In a spraying helicopter's gearbox, two parallel shafts, the mast and a pinion shaft 100 mm ahead of it, are held by one of these blocks below the gears and one above. Each block carries a 20 x 42 x 12 mm ball bearing on the mast and a 15 x 32 x 9 mm one on the pinion shaft, open faces flush. It spans the 100 mm between two side plates, which have 4.5 mm holes 21 mm behind the mast and 29 and 111 mm ahead of it, 8 mm from the bearings' open faces toward the gears. On the lower block a 164 mm gear turns 24 mm from the plane of the bearings' open faces. The teeth press the two shafts in opposite directions, nearly square to the line between them, with 470 N each in hover and up to 720 N at the engine's peak torque, and a 2 g pull-up lifts the mast by 800 N, into the seat's floor. We need 400 a year.

The gears need a true 100 mm centre distance, so both seats are bored in one piece and from one side. The teeth's equal and opposite forces then cancel inside the block, and only their moment reaches the side plates. It is milled from 16 mm thick 6061, which leaves 8 mm to the gear.

The seats are 42.03 and 32.03 mm across; the 0.03 mm is room for retaining compound. Below them remain floors of 4 and 7 mm, bored through at 37 and 27 mm so that they touch only the outer rings. At 800 N the mast's floor sees 800 / (π x 42 x 4) = 1.5 MPa of shear.

Three arms on each side reach the plates, with M4 threads 11 mm deep at mid-height. A window between the bores saves mass. The outline is the same on left and right, so the block can be turned over and serve below as well as above.

The part in CadQuery (millimetres):

```python
"""Gear block. Carries one bearing of the mast and one of the pinion shaft.

Drawn seats up, with the mast at x = y = 0 and the bearings' open faces at z = 16; the lower block lies seats down.
"""

import cadquery as cq

PITCH = {3: 0.5, 4: 0.7, 5: 0.8, 6: 1, 8: 1.25}  # ISO metric coarse
LEAD_IN = 0.5
BOND = 0.03  # gap for retaining compound round a bearing
FRAME_HALF = 50  # half the room between the side plates
SIDE_THREAD = 11  # depth of the M4 holes that the side plates are screwed to
MODULE = 2
GEAR_TEETH = 80
PINION_TEETH = 20
PINION_X = MODULE * (GEAR_TEETH + PINION_TEETH) / 2
B6004 = (20, 42, 12)
B6002 = (15, 32, 9)
BLOCK_T = 16
GEAR_BLOCK_SCREWS = (-21, 29, 111)


def about_x(half):
    """Corners completed by their mirror image in the x axis."""
    return half + [(x, -y) for x, y in half[::-1]]


def tapped(d, depth):
    """Blind threads, drilled three pitches deeper."""
    core, floor = (d - PITCH[d]) / 2, depth + 3 * PITCH[d]
    return (
        cq.Workplane("XY")
        .polyline([(0, 0), (d / 2, 0), (d / 2, depth), (core, depth), (core, floor), (0, floor + 0.6 * core)])
        .close()
        .revolve(360, (0, 0, 0), (0, 1, 0))
    )


arms = []
for x, before, after in zip(GEAR_BLOCK_SCREWS, (None, 27, 22), (27, 22, None)):
    if before:
        arms.append((x - 7, before))
    arms += [(x - 7, FRAME_HALF), (x + 7, FRAME_HALF)]
    if after:
        arms.append((x + 7, after))

block = (
    cq.Workplane("XY")
    .polyline(about_x(arms + [(PINION_X + 23, 10)]))
    .close()
    .extrude(BLOCK_T)
)
block = block.edges("|Z").filter(lambda e: 20 < abs(e.Center().y) < 30).fillet(7)
block = block.edges("|Z").edges(">Y or <Y").fillet(2)
block = block.edges("|Z").edges(">X").fillet(20)

window = (
    cq.Workplane("XY")
    .center((38 + 76) / 2, 0)
    .rect(76 - 38, 28)
    .extrude(BLOCK_T)
    .edges("|Z")
    .fillet(8)
)
block = block.cut(window)

for x, (_, outside, width) in ((0, B6004), (PINION_X, B6002)):
    block = (
        block.faces(">Z")
        .workplane(origin=(x, 0, BLOCK_T))
        .cboreHole(outside - 5, outside + BOND, width)
    )
    block = (
        block.faces(">Z")
        .edges(cq.selectors.NearestToPointSelector((x, 0, BLOCK_T)))
        .chamfer(LEAD_IN)
    )

# The M4 threads in both ends of a piece that lies between the side plates.
side_thread = tapped(4, SIDE_THREAD)
for x in GEAR_BLOCK_SCREWS:
    thread = side_thread.translate((x, -FRAME_HALF, BLOCK_T / 2))
    block = block.cut(thread).cut(thread.mirror("XZ"))

result = block
```
